Behind a welding robot's wire spool we want a guard that keeps loose turns from slipping over the rear flange and snagging on the bracket. The spool is 300 mm across and weighs 18 kg.

Use the hub's axis as datum, x toward the robot's front, z up. The guard sits between an 8 mm steel bracket and the hub. The hub is held by an M12 screw on the axis, and its 8.5 mm anti-rotation peg passes through at z = 25 into the bracket. The hub's own flange is 105 mm across and 10 mm thick, and the spool turns against its outer side. The bracket can take four M6 screws at 110, 170, 290 and 350° from +x toward +z, on a radius of your choice between 58 and 70 mm. Spatter and knocks from spool changes are normal. Yearly need: 400.

A disc shields the bracket, and a raised ring with bristles on its spool side keeps loose turns from slipping over the flange. A flat 3 mm disc would stand 10 mm behind the spool, and wire of 0.8 to 1.6 mm could drop into that gap and catch on the screw heads. The wire is also live during welding, and on painted steel a loose turn would short it to the earthed bracket wherever the paint is chipped. So the guard is milled in one piece from 10 mm GPO-3, a flame-retardant, insulating laminate of glass fibre and polyester, which hardly creeps under the hub's screw. It is 3 mm thick under the hub. Round the hub's flange the ring stands 7 mm higher, 110 mm inside and 320 mm outside, and overlaps the 300 mm spool by 10 mm all round. That leaves 3 mm to the spool, whose flange wobbles by a millimetre or two as it turns. A bought brush ring, glued into a groove from 290 to 310 mm across and 6 mm deep, closes that gap: its dense bristles of flame-retardant polyamide stand 6 mm out of the guard, reach 3 mm past the back of the flange, bend as it wobbles and hold loose turns back, as brushes do on wire pay-offs. The guard weighs about 1.3 kg without the brush. Its edges are broken and its cut faces varnished, since hands pass it at every spool change and bare glass fibres prick.

The screws must miss the hub's flange and also the turning spool. On a radius of 64 mm, a 10 mm M6 head reaches in to 59 mm, 6.5 mm outside the hub's flange. The head is 6 mm high and the spool starts 10 mm out, so 4 mm remain between them. Each head sits in an 11 mm counterbore through the ring's 7 mm, so it lies 1 mm below the ring's face, where a turn drawn across the ring misses the earthed steel.

The centre hole is 13.5 mm for the M12 screw. The hub's peg passes through a 9 mm hole above it and finds its hold in the thicker bracket. All recesses open toward the spool, so the guard is milled from one side. The model below has the groove for the brush ring, but not that bought piece itself.

CAD program (CadQuery, mm):

```python
"""Spool guard, lying flat: the origin is on the hub's axis, y is the brief's z (up), and z runs from the hub's seat (0) to the bracket (3).
The ring stands out toward the spool, to z = -7. Milled from 10 mm GPO-3 laminate, which insulates the live wire from the bracket."""

import math
import cadquery as cq

CLEAR = {3: 3.4, 4: 4.5, 5: 5.5, 6: 6.6, 8: 9, 10: 11, 12: 13.5}  # ISO 273, medium
GUARD_T = 3
GUARD_D = 320
RING_BORE, RING_T = 110, 7  # clears the hub's flange, and leaves 3 to the spool
BRUSH_GROOVE = (290, 310, 6)  # inside and outside diameter, and depth
HEAD_ROOM_D = 11  # for the heads of the M6 screws
SPOOL_PEG = (0, 25)


def polar(radius, angles, centre=(0, 0)):
    return [(centre[0] + radius * math.cos(math.radians(a)), centre[1] + radius * math.sin(math.radians(a))) for a in angles]


GUARD_POINTS = polar(64, (110, 170, 290, 350))
HOLES = [(CLEAR[12], [(0, 0)]), (CLEAR[6], GUARD_POINTS), (CLEAR[8], [SPOOL_PEG])]  # (diameter, points)

seat = cq.Workplane("XY")
spool_side = cq.Workplane("XY", origin=(0, 0, -RING_T))

plate = seat.circle(GUARD_D / 2).extrude(GUARD_T)
plate = plate.union(spool_side.circle(GUARD_D / 2).circle(RING_BORE / 2).extrude(RING_T))  # the ring on the spool's side
plate = plate.cut(spool_side.circle(BRUSH_GROOVE[1] / 2).circle(BRUSH_GROOVE[0] / 2).extrude(BRUSH_GROOVE[2]))  # the bought brush ring is glued in here
plate = plate.cut(spool_side.pushPoints(GUARD_POINTS).circle(HEAD_ROOM_D / 2).extrude(RING_T))
for d, points in HOLES:
    plate = plate.cut(seat.pushPoints(points).circle(d / 2).extrude(GUARD_T))

result = plate
```
